- Fills the back of a C20 plug round its wire joints, so that a soft handle can be moulded over it under pressure.
- Datum: the plug's mouth; z runs back.
- In front: a plastic shroud, whose hollow back, 24.6 x 17.6 mm outside, ends at z 28 and has four windows of 5 x 2.5 mm.
- Inside: three crimps, 4.2 mm round, ending at z 34.5, the earth's 4 mm above the axis and the other two 4 mm below it, 13 mm apart; the shroud's walls between them, a T 17 mm wide and 1.6 mm thick that reaches z 34; three 2.8 mm cores; an 8 mm PVC sheath from z 42.
- Outside: the handle needs 1.6 mm of its own material everywhere. Its thumb hollows come within 8.8 mm of the axis at z 35.5, and at z 40 it is about 22 x 19 mm.
- The cord is pulled with 80 N.
- 20,000 a year.

Any hollow round the crimps would collapse or fill unevenly when the handle is shot, so this part is solid. Hard PVC is injected round the wired shroud; it fuses to the sheath now and to the PVC handle later.

It fills the shroud's back, runs out through the four windows and backs the blades, which then cannot slide out.

Behind the shroud the body follows the handle inward: 21.6 mm wide and 14.4 mm high at z 34.5, and 15 x 12.6 mm at z 39. Under the thumb hollows this leaves just over 1.6 mm. The upper corners slope, as only the single earth crimp lies on that side.

A round collar of 14.4 mm diameter closes on the sheath and tapers off at z 47.5. It holds 5.5 mm of sheath: 80 N / (3.14 x 8 x 5.5 mm²) = 0.6 MPa on the bond.

The model, in CadQuery:

```python
"""Premould."""

import math
import cadquery as cq

DRAFT = 0.6
WALL = 1.6
POLES = [0, 120, 240]
CORD_D, CORE_D = 8, 2.8  # H05VV-F 3G1.5
BLADE_W, BLADE_T, BLADE_SPAN, BLADE_RISE = 6, 2, 13, 8
BLADES = [(0, BLADE_RISE / 2), (BLADE_SPAN / 2, -BLADE_RISE / 2), (-BLADE_SPAN / 2, -BLADE_RISE / 2)]
SHROUD_H, SHROUD_L, SHROUD_R = 25, 22, 3
BRIDGE_BACK, SOCKET_W, SOCKET_H, SOCKET_END = 23.5, 24.6, 17.6, 28
RIDGE_L = 2
WINDOW_X, WINDOW_W, DIVIDER_W = 5.5, 5, 17
BARREL_D, BARREL_Z, BLADE_END = 4.2, 28.5, 34.5
SHEATH_END, CORE_SPREAD = 42, 2.3
POT_ROWS = [(SOCKET_END, 21.6, 21.2, 14.8), (BLADE_END, 21.6, 15, 14.4), (39, 15, 10, 12.6),
            (43, 13, 9, 12)]  # z, width, width on top, height: 1.6 or more under the grip's skin
POT_COLLAR = [(7.2, SHEATH_END), (7.2, 45), (5.5, 47.5)]  # r, z
TAIL_END = 67


def polar(r, angle):
    return r * math.cos(math.radians(angle)), r * math.sin(math.radians(angle))


CORE_STARTS = [polar(CORE_SPREAD, 90 - angle) for angle in POLES]


def rounded(w, h, r):
    return cq.Sketch().rect(w, h).vertices().fillet(r)


def blade(x, y):
    """The crimp end of a blade, from the bridge to the end of its barrel."""
    barrel = rounded(BARREL_D, BARREL_D, BARREL_D / 2 - 0.02)
    neck = (
        cq.Workplane("XY", origin=(x, y, BRIDGE_BACK))
        .placeSketch(
            rounded(BLADE_W, BLADE_T, 0.03),
            barrel.moved(cq.Location((0, 0, BARREL_Z - BRIDGE_BACK))),
        )
        .loft()
    )
    return neck.union(
        cq.Workplane("XY", origin=(x, y, BARREL_Z)).placeSketch(barrel).extrude(BLADE_END - BARREL_Z)
    )


def core(end, start):
    path = cq.Workplane("XY").spline(
        [(*end, BLADE_END), (*start, SHEATH_END)], tangents=[(0, 0, 1), (0, 0, 1)]
    )
    return cq.Workplane("XY", origin=(*end, BLADE_END)).circle(CORE_D / 2).sweep(path)


def pot_row(z, w, top, h):
    points = [(w / 2, 0), (top / 2, h / 2), (-top / 2, h / 2), (-w / 2, 0),
              (0.2 - w / 2, -h / 2), (w / 2 - 0.2, -h / 2), (w / 2, 0)]
    row = cq.Sketch().polygon(points).vertices(">Y or <Y").fillet(SHROUD_R - 1)
    return row.moved(cq.Location((0, 0, z)))


def pot():
    """The outside of the premould."""
    body = cq.Workplane("XY").placeSketch(*[pot_row(*row) for row in POT_ROWS]).loft(ruled=True)
    collar = (
        cq.Workplane("XZ")
        .polyline([(0, POT_COLLAR[0][1]), *POT_COLLAR, (0, POT_COLLAR[-1][1])])
        .close()
        .revolve(360, (0, 0, 0), (0, 1, 0))
    )
    return body.union(collar)


def plug():
    """The part of the premould that fills the socket."""
    filling = (
        cq.Workplane("XY", origin=(0, 0, BRIDGE_BACK))
        .placeSketch(rounded(SOCKET_W - 2 * WALL, SOCKET_H - 2 * WALL, SHROUD_R - 1))
        .extrude(SOCKET_END - BRIDGE_BACK, taper=-DRAFT)
    )
    socket = (
        cq.Workplane("XY", origin=(0, 0, SHROUD_L))
        .placeSketch(rounded(SOCKET_W, SOCKET_H, SHROUD_R))
        .extrude(SOCKET_END - SHROUD_L, taper=DRAFT)
    )
    windows = (  # the premould runs through four windows
        cq.Workplane("XY", origin=(0, 0, BRIDGE_BACK))
        .pushPoints([(WINDOW_X, 0), (-WINDOW_X, 0)])
        .box(WINDOW_W, SHROUD_H, SOCKET_END - RIDGE_L - BRIDGE_BACK, centered=(True, True, False))
    )
    return filling.union(windows.intersect(socket))


def dividers():
    """Walls between the crimps."""
    x, t, low = DIVIDER_W / 2, WALL / 2, -(BLADE_RISE / 2 + 1)
    return (
        cq.Workplane("XY", origin=(0, 0, BRIDGE_BACK))
        .polyline([(-x, -t), (-t, -t), (-t, low), (t, low), (t, -t), (x, -t), (x, t), (-x, t)])
        .close()
        .extrude(BLADE_END - BRIDGE_BACK - 0.5, taper=DRAFT)
    )


def sheath():
    return cq.Workplane("XY", origin=(0, 0, SHEATH_END)).circle(CORD_D / 2).extrude(TAIL_END - SHEATH_END)


premould = pot().union(plug()).cut(dividers())
for end, start in zip(BLADES, CORE_STARTS):
    premould = premould.cut(blade(*end)).cut(core(end, start))

result = premould.cut(sheath())
```
